The turret joins a robot's turning base to its shoulder. The origin is the base axis on top of the carrying disc; x points forward, y left, z up. The disc is 296 mm across, with twelve M8 screws on a 278 mm circle and an 8 mm dowel. The fixed drum's top lies at z = −11. The shoulder axis runs along y at x = 180, z = 279. Its reducer seats at y = −76 (body 160 × 42 deep, sixteen M8 on 175), beside an arm barrel 208 across; its motor seats at y = −9 from the left (pilot 110, four M8 on 145). Another motor, 100 square and 182 tall, stands on the disc at y = 70.5, its flange reaching 128 from the axis, and must come out leftward. A cable fitting M32 × 1.5 leaves at the rear, and a crane lifts by two M12 eyes. A holder for the cables' conduit bolts to the right side at x = −58, y = −140, z = 68, with two M5 screws 50 apart, one above the other. The shoulder's reducer is greased through an M10 × 1 plug from the motor's side. Peak torques are 1,225 N m about z and 1,029 about the shoulder. 300 a year.

A round skirt has to grow into an offset shoulder with motors inside, which suits a cored casting. I choose ductile iron for stiffness and toughness, with 8 mm walls, and machine only the seats.

The skirt ends at z = −10, 1 mm above the drum. Inside it is bored to 262 mm for 32 mm of height, which clears the standing motor's flange by 2.8 mm. The neck leans forward to the shoulder. There the reducer's 160 mm seat and the motor's 110 mm seat lie back to back on a 22 mm web, deep enough for the motor's threads.

A 214 mm relief round the reducer clears the arm's barrel by 3 mm, with a full 8 mm wall kept behind it. The left side is open: a round window of 100 mm radius about the shoulder axis runs down to the lower motor, which is lifted and taken out through it. Thick bosses carry the cable fitting and the two lifting eyes.

The model, in CadQuery:

```python
"""Turret. Here z = 0 is the floor, 196 mm below the top of the carrying disc, the brief's origin. J1 is the base axis and J2 the shoulder axis."""

import math
import cadquery as cq

WAYS = {"+X": (1, 0, 0), "-X": (-1, 0, 0), "+Y": (0, 1, 0), "-Y": (0, -1, 0), "+Z": (0, 0, 1), "-Z": (0, 0, -1)}


def facing(way, x=0, y=0, z=0):
    """A place on a face that looks that way."""
    return cq.Location(cq.Plane((x, y, z), xDir=(0, 1, 0) if "X" in way else (1, 0, 0), normal=WAYS[way]))


def spun(angle):
    return cq.Location((0, 0, 0), (0, 0, 1), angle)


def polar(radius, angle):
    return radius * math.cos(math.radians(angle)), radius * math.sin(math.radians(angle))


def ring(face, circle, count, start=None):
    """Places on a bolt circle; they straddle the face's x axis unless a start angle is given."""
    start = 180 / count if start is None else start
    return [face * cq.Location((*polar(circle / 2, start + 360 * k / count), 0)) for k in range(count)]


def grid(face, xs, ys):
    return [face * cq.Location((x, y, 0)) for x in xs for y in ys]


class Cut:
    """A machined feature. kind: face, pocket, seat (H7, with a lead-in), reamed, tapped or tapped through."""

    def __init__(self, kind, at, size, depth=0, above=0, sealed=False):
        self.kind = kind
        self.at = at  # its mouths, z out of the metal
        self.size = size  # diameter, or (length, width, corner radius)
        self.depth = depth
        self.above = above  # metal that stands over the mouth and goes too
        self.sealed = sealed  # a seat that an O-ring slides into


def zero_mark(place, depth=5, above=0):
    """A notch in an edge, which the place's x axis crosses. At an axis' zero it lines up with its mate over the seam."""
    return Cut("pocket", [place], (6, 5, 2), depth, above)


PITCH = {3: 0.5, 4: 0.7, 5: 0.8, 6: 1, 8: 1.25, 10: 1.5, 12: 1.75}
LEAD_IN = 0.5
STOCK = 3
DRAFT = 0.035
CAST_BEVEL = 1  # is left of a casting's bevel round a face that is milled from the side
SEAL_LEAD_L, SEAL_LEAD_ANGLE = 2, 20  # the cone that leads an O-ring into its bore
SEAL_LEAD_W = SEAL_LEAD_L * math.tan(math.radians(SEAL_LEAD_ANGLE))
PLUG_D = 10
FITTING_M = 32  # the M32 x 1.5 thread of the conduit's fittings
SHOULDER_X, SHOULDER_Z = 180, 475  # J1 to J2


class J2:
    circle, n, m = 175, 16, 8
    pilot, depth = 160, 42


class J2_MOTOR:
    circle, m, pilot = 145, 8, 110


DRUM_H = 185
DECK_D = 296
DECK_Z = 196
DECK_CIRCLE = 278
DECK_SCREWS = 12
SKIRT_Z, SKIRT_R, SKIRT_BORE_R, TURRET_WALL = DRUM_H + 1, 158, 129, 8


class SKIRT_BAND:  # bored, where the J1 motor's flange stands and is lifted to the window
    d, deep = 262, 32


class CONE:  # from the skirt into the neck
    r, z, slope, top = 155, 197, 0.385, 345


SKIRT_LUGS, SKIRT_LUG_W, SKIRT_LUG_TOP, NECK_BLEND = 6, 20, 207, 6


class FRONT_LUG:  # the step on the front lug
    reach, wide, top = 153, 14, 217


NECK = [
    (194, -146, 104, -138, 138, 2, 2),
    (232, -150, 98, -144, 144, 2.2, 2.3),
    (258, -149, 103, -138, 138, 2.35, 2.6),
    (288, -145, 124, -126, 126, 2.5, 3.2),
    (320, -140, 168, -116, 114, 2.6, 4.5),
    (360, -134, 224, -105, 106, 2.7, 6),
    (400, -114, 252, -95, 98, 2.65, 6),
    (450, -77, 258, -87, 88, 2.75, 6),
    (500, -26, 250, -80, 78, 3, 5),
    (545, 38, 232, -72, 69, 3.2, 4),
    (578, 124, 204, -64, 66, 3.5, 3.5),
]
SHOULDER_Y, SHOULDER_R, SHOULDER_RELIEF = -76, 117, 214
SHOULDER_SLOPE = [(32, 620), (50, 520), (74, 420), (104, 320), (160, 235)]  # the motor side falls away along this curve


class WINDOW:  # round the J2 motor and down to the J1 motor, which is lifted and taken out through it
    r, half, low, knee, high = 100, 56, 220, 295, 460
    brow, corner = 30, 20


J2_MOTOR_Y = -9
TOP_LUG, LOW_LUG = (182, -99, 594, 22, 9), (200, -112, 355, 28, 17)  # x, y, z, width, height
LOW_LUG_LEAN = 40
HOLDER_AT, HOLDER_PAD_Y = (-58, -180, 264), -140
OUTLET_AT = (-131, 40, 380)  # where the conduit leaves


class EYE:
    m, thread, boss, deep = 12, 24, 30, 38
    wall = SHOULDER_R + 1 - WINDOW.r


FRONT_EYE, REAR_EYE = facing("+Z", SHOULDER_X, 1, SHOULDER_Z + WINDOW.r + EYE.wall), facing("+Z", -40, 0, 507)
SHOULDER_FACE, J2_MOTOR_FACE = facing("-Y", SHOULDER_X, SHOULDER_Y, SHOULDER_Z), facing("+Y", SHOULDER_X, J2_MOTOR_Y, SHOULDER_Z)
HOLDER_PAD, OUTLET_FACE, SKIRT_SEAT = facing("-Y", HOLDER_AT[0], HOLDER_PAD_Y, HOLDER_AT[2]), facing("-X", *OUTLET_AT), facing("-Z", z=DECK_Z)
CLAMP_SCREWS = 25  # from the conduit's axis
J2_MARK = 135
TURRET = dict(
    sole=Cut("face", [facing("-Z", z=SKIRT_Z)], 2 * SKIRT_R + 16, above=STOCK + 3),
    deck_seat=Cut("seat", [facing("-Z", z=SKIRT_Z)], DECK_D, DECK_Z - SKIRT_Z),
    band=Cut("pocket", [SKIRT_SEAT], SKIRT_BAND.d, SKIRT_BAND.deep),
    j1_mark=zero_mark(facing("-Z", 0, SKIRT_R, SKIRT_Z) * spun(90)),
    deck_threads=Cut("tapped", ring(SKIRT_SEAT, DECK_CIRCLE, DECK_SCREWS), 8, 15),
    dowel=Cut("reamed", [facing("-Z", 0, DECK_CIRCLE / 2, DECK_Z)], 8, 8.5),
    shoulder=Cut("pocket", [SHOULDER_FACE], SHOULDER_RELIEF, above=30),
    j2_mark=zero_mark(SHOULDER_FACE * spun(J2_MARK) * cq.Location((SHOULDER_RELIEF / 2, 0, 0)), 3, STOCK + 1),
    reducer_seat=Cut("seat", [SHOULDER_FACE], J2.pilot, J2.depth + 3, sealed=True),
    reducer_threads=Cut("tapped", ring(SHOULDER_FACE, J2.circle, J2.n), J2.m, 18),
    holder_pad=Cut("face", [HOLDER_PAD], (44, 76, 11), above=2 * STOCK),
    holder_threads=Cut("tapped", grid(HOLDER_PAD, [0], (-CLAMP_SCREWS, CLAMP_SCREWS)), 5, 10),
    motor_face=Cut("pocket", [J2_MOTOR_FACE], 172, above=STOCK + 1),
    motor_seat=Cut("seat", [J2_MOTOR_FACE], J2_MOTOR.pilot, 23, sealed=True),
    motor_threads=Cut("tapped", ring(J2_MOTOR_FACE, J2_MOTOR.circle, 4, 0), J2_MOTOR.m, 15),
    filler=Cut("tapped through", [J2_MOTOR_FACE * cq.Location((*polar(72, -45), 0))], PLUG_D, 22),
    outlet_face=Cut("pocket", [OUTLET_FACE], 52, above=12),
    outlet=Cut("tapped through", [OUTLET_FACE], FITTING_M, 16),
    eye_seats=Cut("face", [FRONT_EYE, REAR_EYE], EYE.boss + 2, above=STOCK + 1),
    front_eye=Cut("tapped through", [FRONT_EYE], EYE.m, EYE.wall + 1),
    rear_eye=Cut("tapped", [REAR_EYE], EYE.m, EYE.thread),
)


class HOLDER:
    wide, foot = 30, 62


SPOTS = 20  # points on each half of a section
UPRIGHT = cq.Location(cq.Plane((0, 0, 0), xDir=(0, 0, 1), normal=(0, 1, 0)))  # rows rise, parted at y = 0


def rounded(length, width, radius):
    return cq.Sketch().rect(length, width).vertices().fillet(radius)


def disc(d):
    return cq.Sketch().circle(d / 2)


def lathe(points, on=cq.Location()):
    """A half section of (radius, height) points, revolved about the z axis of a place."""
    return cq.Workplane("XZ").polyline(points).close().revolve(360, (0, 0, 0), (0, 1, 0)).val().moved(on)


def boss(outline, on, start, end, taper=0):
    """Extrudes an outline between two heights over a place."""
    solid = cq.Workplane("XY").placeSketch(outline).extrude(end - start, taper=taper).val()
    return solid.moved(on * cq.Location((0, 0, start)))


def drilled_depth(cut):
    """How deep the drill goes at full diameter."""
    return cut.depth + (3 * PITCH[cut.size] if cut.kind == "tapped" else 1)


def cutter(cut):
    """What one feature takes away, about its own mouth."""
    if isinstance(cut.size, tuple):
        return boss(rounded(*cut.size), cq.Location(), -cut.depth, cut.above)
    r, top = cut.size / 2, cut.above + (0.5 if cut.depth else 0)
    wall = [(r, top), (r, -cut.depth)]
    if cut.kind == "seat":
        wide, long = (SEAL_LEAD_W, SEAL_LEAD_L) if cut.sealed else (LEAD_IN, LEAD_IN)
        wall[:1] = [(r + wide, top), (r + wide, 0), (r, -long)]
    if cut.kind in ("tapped", "reamed"):
        core = r - (PITCH[cut.size] / 2 if cut.kind == "tapped" else 0.1)
        wall += [(core, -cut.depth), (core, -drilled_depth(cut))]
    return lathe([(0, top), *wall, (0, wall[-1][1])])


def machine(piece, cuts):
    """Takes machined features out of a piece."""
    for cut in cuts:
        tool = cutter(cut)
        piece = piece.cut(cq.Compound.makeCompound([tool.moved(place) for place in cut.at]))
    return piece


def swell(y, z, core):
    """A point of a section, pushed out to a round core, into which it blends."""
    r = math.hypot(y, z)
    grow = (max(r, core) + max(NECK_BLEND - abs(r - core), 0) ** 2 / (4 * NECK_BLEND)) / r if core else 1
    return y * grow, z * grow


def oval(x, y0, y1, z0, z1, n0, n1, core=0):
    """A section across x, y0 to y1 along its parting at z = 0. n0, n1: fullness toward y0 and y1 (2 an ellipse, 6 nearly square). Both halves have draft."""
    y, half, edges = (y0 + y1) / 2, (y1 - y0) / 2, []
    for high in (z1, z0):
        lean, fine = min(DRAFT * abs(high), 0.6 * half), []
        for k in range(401):
            t, n = k * math.pi / 400, n1 if k < 200 else n0
            rise = math.sin(t) ** (2 / n) if 0 < k < 400 else 0
            across = y + (half - lean * rise) * math.copysign(abs(math.cos(t)) ** (2 / n), math.cos(t))
            fine.append(cq.Vector(x, *swell(across, high * rise, core)))
        run = [0]
        for a, b in zip(fine, fine[1:]):
            run.append(run[-1] + (b - a).Length)
        points = [fine[0]]
        for k in range(1, SPOTS):
            s = run[-1] * k / SPOTS
            i = max(j for j in range(400) if run[j] <= s)
            points.append(fine[i] + (fine[i + 1] - fine[i]) * ((s - run[i]) / (run[i + 1] - run[i])))
        points.append(fine[-1])
        ways = [cq.Vector(0, -lean, way * high).normalized() * (run[-1] / SPOTS) for way in (1, -1)]
        edges.append(cq.Edge.makeSpline(points, tangents=ways, parameters=[float(k) for k in range(SPOTS + 1)], scale=False))
    return cq.Wire.assembleEdges(edges)


def even(rows, count=20):
    """Rows at even steps, on curves that pass through the given ones and never overshoot them."""
    steps = [math.hypot(b[0] - a[0], max(abs(v - u) for u, v in zip(a[1:], b[1:]))) for a, b in zip(rows, rows[1:])]
    rates = [[(v - u) / h for u, v in zip(a, b)] for a, b, h in zip(rows, rows[1:], steps)]
    slopes = [rates[0], *([2 * p * q / (p + q) if p * q > 0 else 0 for p, q in zip(a, b)] for a, b in zip(rates, rates[1:])), rates[-1]]
    out = []
    for i in range(count):
        s, k = i * sum(steps) / (count - 1), 0
        while k < len(steps) - 1 and s > steps[k]:
            s, k = s - steps[k], k + 1
        t, h = s / steps[k], steps[k]
        out.append([(1 + 2 * t) * (1 - t) ** 2 * a + t * (1 - t) ** 2 * h * p + t * t * (3 - 2 * t) * b + t * t * (t - 1) * h * q for a, b, p, q in zip(rows[k], rows[k + 1], slopes[k], slopes[k + 1])])
    return out


def inset(rows, wall):
    """The rows of the room inside a wall."""
    around = [(rows[max(k - 1, 0)], rows[min(k + 1, len(rows) - 1)]) for k in range(len(rows))]
    return [(r[0], *(r[i] + wall * math.hypot(1, (b[i] - a[i]) / (b[0] - a[0])) * (1 if i % 2 else -1) for i in range(1, 5)), *r[5:]) for r, (a, b) in zip(rows, around)]


def two_circles(first, second):
    """The outline round two circles (x, y, radius)."""
    (x1, y1, r1), (x2, y2, r2) = first, second
    way, spread = math.degrees(math.atan2(y2 - y1, x2 - x1)), math.degrees(math.acos((r1 - r2) / math.hypot(x2 - x1, y2 - y1)))

    def spot(x, y, r, angle):
        dx, dy = polar(r, way + angle)
        return x + dx, y + dy

    a, b, c = (spot(x1, y1, r1, t) for t in (spread, 180, -spread))
    d, e, f = (spot(x2, y2, r2, t) for t in (-spread, 0, spread))
    outline = cq.Workplane("XY").moveTo(*a).threePointArc(b, c).lineTo(*d).threePointArc(e, f).close()
    return cq.Sketch().face(outline.val())


def beyond_slope(inward=0):
    """All that lies beyond the sloping motor side of the turret."""
    points = [(y - inward, z) for y, z in SHOULDER_SLOPE]
    return (
        cq.Workplane("YZ", origin=(-400, 0, 0))
        .spline(points)
        .lineTo(300, points[-1][1])
        .lineTo(300, points[0][1])
        .close()
        .extrude(800)
    )


def turret_window(less):
    r, half, low, high = WINDOW.r - less, WINDOW.half - less, WINDOW.low + less, WINDOW.high - less
    corners = [(WINDOW.brow + less, high), (-half, high), (-half, low), (half, low), (half, WINDOW.knee + less)]

    def touch(corner, way):
        """Where the line from a corner touches the round part."""
        dx, dy = corner[0] - SHOULDER_X, corner[1] - SHOULDER_Z
        x, y = polar(r, math.degrees(math.atan2(dy, dx) + way * math.acos(r / math.hypot(dx, dy))))
        return SHOULDER_X + x, SHOULDER_Z + y

    upper, lower = touch(corners[0], -1), touch(corners[-1], 1)
    outline = cq.Workplane("XY").polyline([upper, *corners, lower]).threePointArc((SHOULDER_X + r, SHOULDER_Z), upper).close()
    face = cq.Face.makeFromWires(outline.val())
    return face.fillet2D(WINDOW.corner, [v for v in face.Vertices() if abs(v.X) < WINDOW.half + 1]).outerWire()


def skirt_lug(angle):
    """The side view of a lug on the skirt."""
    reach = [polar(SKIRT_R + 1.5, angle + way * math.degrees(SKIRT_LUG_W / 2 / SKIRT_R))[0] for way in (-1, 1)]
    low, x0, x1 = SKIRT_Z - STOCK, min(reach), max(reach)
    return cq.Sketch().polygon([(x0, low), (x1, low), (x1, SKIRT_LUG_TOP), (x0, SKIRT_LUG_TOP), (x0, low)])


def turret_body():
    """The casting's outside, with the rough pocket for the J2 reducer."""
    low, face, axis = SKIRT_Z - STOCK, SHOULDER_Y - STOCK, facing("+Y", SHOULDER_X, 0, SHOULDER_Z)
    lugs = []
    for angle in range(0, 360, 360 // SKIRT_LUGS):
        if angle % 180:
            lugs.append(boss(skirt_lug(angle), facing("-Y"), 0, -math.copysign(SKIRT_R + 2, polar(1, angle)[1])))
        else:
            lugs.append(boss(rounded(30, SKIRT_LUG_W, 1), cq.Location((*polar(SKIRT_R - 12, angle), 0)), low, SKIRT_LUG_TOP))
    rim = lathe([(0, low), (SKIRT_R + 1.5, low), (SKIRT_R + 1.5, SKIRT_LUG_TOP), (0, SKIRT_LUG_TOP)])
    lugs = cq.Workplane(obj=lugs[0].fuse(*lugs[1:])).intersect(cq.Workplane(obj=rim))

    neck = [oval(*row, core=(CONE.r - CONE.slope * (row[0] - CONE.z)) * (row[0] < CONE.top)).moved(UPRIGHT) for row in even(NECK, 44)]
    body = (
        cq.Workplane(obj=cq.Solid.makeLoft(neck))
        .union(lathe([(0, low), (SKIRT_R, low), (SKIRT_R, CONE.z), (0, CONE.z)]))
        .union(lathe([(0, face), (SHOULDER_R - 8, face), (SHOULDER_R - 3.5, face + 3), (SHOULDER_R - 2, face + 9), (SHOULDER_R, 0), (SHOULDER_R - 3, 100), (0, 100)], axis))
        .cut(beyond_slope())
        .union(lugs)
        .union(boss(rounded(30, FRONT_LUG.wide, 1), cq.Location((FRONT_LUG.reach - 15, 0, 0)), low + 1, FRONT_LUG.top))
        .union(boss(rounded(*TOP_LUG[3:], 1), facing("-Y", *TOP_LUG[:3]), -47, 0))
        .union(boss(rounded(*LOW_LUG[3:], 1), facing("-Y", *LOW_LUG[:3]) * spun(LOW_LUG_LEAN), -80, 0))
        .union(boss(rounded(HOLDER.wide + 6, HOLDER.foot + 6, 6), HOLDER_PAD * cq.Location((0, 0, 0), (1, 0, 0), 180), -STOCK, 45, taper=-2))
        .union(boss(two_circles((0, 0, 23), (-OUTLET_AT[1], 0, 24)), OUTLET_FACE, -40, STOCK))
    )
    for eye, deep in ((FRONT_EYE, TURRET_WALL), (REAR_EYE, EYE.deep)):
        body = body.union(lathe([(0, -deep), (EYE.boss / 2, -deep), (EYE.boss / 2, -CAST_BEVEL), (EYE.boss / 2 - CAST_BEVEL - STOCK, STOCK), (0, STOCK)], eye))
    pocket, pilot = J2.pilot / 2 - STOCK, J2_MOTOR.pilot / 2 - STOCK
    floor = SHOULDER_Y + J2.depth
    return body.cut(lathe([(0, face - 35), (pocket + 1, face - 35), (pocket - 1.5, floor - 3), (pocket - 4.5, floor), (pilot, floor), (pilot - 1, 0), (0, 0)], axis))


def turret_room():
    """The room for the J1 motor and the harness, open below and on the motor side."""
    low, axis = SKIRT_Z - STOCK - 1, facing("+Y", SHOULDER_X, 0, SHOULDER_Z)
    neck = [oval(*row).moved(UPRIGHT) for row in even(inset(NECK, TURRET_WALL)[1:-1])]
    collar, behind = SHOULDER_RELIEF / 2 + TURRET_WALL, SHOULDER_Y + TURRET_WALL  # a full wall round the relief, through which the neck is fed
    window = [turret_window(DRAFT * (y - J2_MOTOR_Y) / 2).moved(facing("-Y", y=y)) for y in (J2_MOTOR_Y + STOCK, SKIRT_R + 10)]
    return (
        cq.Workplane(obj=cq.Solid.makeLoft(neck))
        .cut(beyond_slope(TURRET_WALL + 1))
        .union(lathe([(0, low), (DECK_D / 2 - STOCK, low), (DECK_D / 2 - STOCK, DECK_Z - STOCK), (SKIRT_BORE_R, DECK_Z - STOCK), (SKIRT_BORE_R, 243), (108, 296), (0, 296)]))
        .cut(lathe([(0, -110), (collar, -110), (collar, behind), (SHOULDER_R - 9, behind + TURRET_WALL), (SHOULDER_R - 9, J2_MOTOR_Y + STOCK), (0, J2_MOTOR_Y + STOCK)], axis))
        .union(cq.Solid.makeLoft(window))
        .cut(boss(rounded(24, 70, 8), HOLDER_PAD, -20, 0))
        .cut(boss(disc(EYE.boss - 4), REAR_EYE, -EYE.deep, 0))
        .cut(boss(disc(FITTING_M + 14), OUTLET_FACE, -15, 0))
        .union(boss(disc(FITTING_M + 4), OUTLET_FACE, -50, -15))
    )


turret = turret_body().cut(turret_room())
result = machine(turret, TURRET.values())
```
